In each joint drive of our exoskeleton, the gear's wave generator pushes along the motor shaft, inward or outward as the load reverses. Please design what passes that thrust to the rotor's lower ball bearing when it acts toward the bearing. Away from it, the shaft itself carries the thrust: the wave generator is pressed onto it, and its shoulder bears on the far side of the bearing's inner ring.

Take the wave generator's end face as zero; its flat land is 28 mm across. The bearing's inner ring begins 1 mm above it, on the same 25.01 mm journal, and measures 27.6 mm outside. The bearing's seal and outer ring stand still just beyond that. A fixed lip with a 30 mm bore surrounds the gap. The faces of this stack are held to ±0.025 mm.

Thrust is up to 84 N, at up to 2,800 rpm, in gear grease. 200 a year.

The piece may touch only things that turn with the shaft. An outside diameter of 27 mm stays within the inner ring's 27.6 mm, clear of the seal, and leaves 1.5 mm to the fixed lip all round. The bore is 25.1 mm, so it slips over the journal without forcing and still sits nearly central.

That leaves a ring 0.95 mm wide and 1 mm high, with 78 mm² of face. 84 N on it is about 1 MPa, so strength doesn't choose the material. Accuracy does: the height must stay within the stack's ±0.025 mm. Stainless 304 needs no plating that would add to it.

I turn it from tube, part it off and tumble the edges, since a burr would tilt the bearing ring.

The part in build123d (millimetres):

```python
"""Rotor spacer. Lies between the wave generator's hub and the lower bearing's inner ring.

The wave generator's end face, zero in the brief, is at Z = 26 here; the bearing is above it.
"""

from build123d import *

PLAY = 0.1
GEAR_TOP = 26
BALL_BORE = 25
BALL_SEATS = (27, 47)
SHAFT_SHOULDER = 27


def broken(profile):
    """A profile of (diameter, z) as (radius, z); a third number chamfers that corner."""
    points, out = [complex(p[0] / 2, p[1]) for p in profile], []
    for i, (p, given) in enumerate(zip(points, profile)):
        near = (points[i - 1], points[(i + 1) % len(points)])
        out += [p + (q - p) / abs(q - p) * given[2] for q in near] if len(given) > 2 else [p]
    return [(p.real, p.imag) for p in out]


def turned(profile, mode=Mode.ADD):
    revolve(Plane.XZ * Face(Wire.make_polygon(broken(profile))), Axis.Z, mode=mode)


d = SHAFT_SHOULDER
bore = BALL_BORE + PLAY
low = GEAR_TOP
high = BALL_SEATS[0]

with BuildPart() as ring:
    turned([(bore, low), (d, low), (d, high), (bore, high)])

result = ring.part
```
